One of two legs joins a caster's axle to its swivel; this is the one on the axle nut's side. Use the axle as datum, with the swivel axis 27 mm forward of it. An M12 bolt clamps the leg against a 22 mm bush collar, 30 mm from the wheel's mid-plane. The wheel is 100 mm across and 50 mm wide. At the top the leg is welded to a round steel base, whose underside is lowest 74.3 mm above the axle on a circle of 32 mm radius round the swivel axis. A later brake needs an 8 x 18 mm opening, centred 43.5 mm above and 2.5 mm forward of the axle, its top leaning 9° forward. At the axle the leg carries 1,080 N upward with 540 N backwards, or 1,580 N upward with 324 N sideways. Outdoor use; 100,000 a year.

Sideways load bends a flat leg most. At the top, where it is 51 mm wide, 324 N at 74.3 mm gives 24 N m. In 5 mm strip that is 113 MPa, and the upward load brings it to about 140 MPa; S235 yields at 235. This steel also welds well. The leg is welded bare, and leg and base are zinc plated together afterwards: zinc under the torch gives off harmful fume and makes the weld porous.

The leg leans forward from the axle to reach the base. Its lower part is flat for the bolt and bush, and nearly so across the whole brake opening. Above 50 mm it gradually curves inward at both edges to follow the round base. The top edge rises 0.9 mm at the rear and 0.6 mm at the front, because the base's underside rises there too; this keeps the gap for the weld small.

The axle hole is 12.5 mm, which leaves the M12 bolt some play for welding error. Hole and window are cut with the blank.

The model, in FreeCAD:

```python
"""Near leg. x counts forward from the swivel axis, y up from the axle, z outward from the leg's inner face."""

import FreeCAD as App
import Part
from FreeCAD import Vector
from math import cos, hypot, radians, sin, tan

HEIGHT, OFFSET = 144, 27  # floor to mounting face; axle behind the kingpin
BASE_T = 5
UPPER_D = 8
UPPER_Z = -10.7
BALL_PLAY = 0.02
WHEEL_D = 100
AXLE_Z = WHEEL_D / 2
LEG_T, LEG_GAP, LEG_END_R = 5, 60, 18.5  # welded 0.5 wider apart; the nut draws them onto the bushes
AXLE_HOLE = 12.5
LEG_TOP = HEIGHT - AXLE_Z + UPPER_Z - UPPER_D / 2 - BALL_PLAY - BASE_T  # right under the upper ball track
LEG_REAR, LEG_FRONT, REAR_KNEE, FRONT_KNEE, LEG_RAKE, KNEE_R, LEG_CORNER_R = -24.5, 26.5, 16, 6, 44, 25, 1
CRADLE = [(LEG_REAR, 0.9), (-18.5, 0), (21, 0), (LEG_FRONT, 0.6)]  # x, rise: the top edge bears on the base all along
CRADLE_R = 50
CURL_R, CURL_X, CURL_Z = 62, -3, 50  # the top curves to follow the base, and fades to flat at this height
WINDOW_W, WINDOW_H, WINDOW_X, WINDOW_Z, WINDOW_TILT, WINDOW_R = 8, 18, -24.5, 43.5, -9, 0.8


def leg_outline():
    """A leg seen from the side, without its holes, as a long prism."""
    rake = radians(LEG_RAKE)
    toe = (LEG_END_R * sin(rake) - OFFSET, -LEG_END_R * cos(rake))
    heel = (-OFFSET - LEG_END_R, 0)
    corners = [(heel[0], REAR_KNEE), *[(x, LEG_TOP + rise) for x, rise in CRADLE],
               (toe[0] + (FRONT_KNEE - toe[1]) / tan(rake), FRONT_KNEE)]
    radii = [KNEE_R, LEG_CORNER_R, CRADLE_R, CRADLE_R, LEG_CORNER_R, KNEE_R]
    middle = radians((LEG_RAKE - 270) / 2)  # halfway round the end, from toe to heel
    points = [Vector(x, y, -LEG_GAP) for x, y in [heel, *corners, toe]]
    end = Part.Arc(
        points[-1],
        Vector(LEG_END_R * cos(middle) - OFFSET, LEG_END_R * sin(middle), -LEG_GAP),
        points[0],
    ).toShape()
    wire = Part.Wire(Part.makePolygon(points).Edges + [end])
    outline = Part.Face(wire).extrude(Vector(0, 0, 2 * LEG_GAP))
    for (x, y), radius in zip(corners, radii):
        corner = Vector(x, y, 0)
        edge = min(outline.Edges, key=lambda e: e.CenterOfMass.distanceToPoint(corner))
        outline = outline.makeFillet(radius, [edge])
    return outline


def leg_window():
    """The window above the axle, in the near leg only."""
    window = Part.makeBox(WINDOW_W, WINDOW_H, 2 * LEG_GAP, Vector(-WINDOW_W / 2, -WINDOW_H / 2, -LEG_GAP))
    window = window.makeFillet(WINDOW_R, [e for e in window.Edges if e.Length > LEG_GAP])
    window.rotate(Vector(0, 0, 0), Vector(0, 0, 1), WINDOW_TILT)
    window.translate(Vector(WINDOW_X, WINDOW_Z, 0))
    return window


def leg_sheet(half=56, past=10, steps=24):
    """The near leg's formed sheet before it is trimmed; z = 0 is its inner face."""
    rise = LEG_TOP + past - CURL_Z

    def curl_point(i, j, depth):
        """A point of the curled top, at a depth square to its outer face."""
        x, v = half * (2 * i / steps - 1), j / steps
        share = v ** 2 * (3 - 2 * v)
        slope_x = -x / CURL_R * share
        slope_y = -x ** 2 / (2 * CURL_R) * 6 * v * (1 - v) / rise
        d = depth / hypot(slope_x, slope_y, 1)
        return Vector(CURL_X + x + d * slope_x, CURL_Z + rise * v + d * slope_y,
                      LEG_T - x ** 2 / (2 * CURL_R) * share - d)

    def curl_face(depth):
        surface = Part.BSplineSurface()
        surface.interpolate([[curl_point(i, j, depth) for j in range(steps + 1)] for i in range(steps + 1)])
        return surface.toShape()

    outer, inner = curl_face(0), curl_face(LEG_T)
    sides = [
        Part.makeRuledSurface(a, b)
        for a, b in zip(outer.Edges, inner.Edges)
        if a.CenterOfMass.y > CURL_Z + 1
    ]
    # the flat part, open where the curled top joins it
    box = Part.makeBox(2 * half, CURL_Z + LEG_END_R + past, LEG_T, Vector(CURL_X - half, -LEG_END_R - past, 0))
    flat = [f for f in box.Faces if f.CenterOfMass.y < CURL_Z - 1]
    skin = Part.makeCompound([outer, inner, *sides, *flat])
    skin.sewShape()
    return Part.Solid(skin.Shells[0])


def plain_leg():
    axle = Part.makeCylinder(AXLE_HOLE / 2, 2 * LEG_GAP, Vector(-OFFSET, 0, -LEG_GAP))
    return leg_sheet().common(leg_outline().cut(axle))


result = plain_leg().cut(leg_window())
Part.show(result)
```
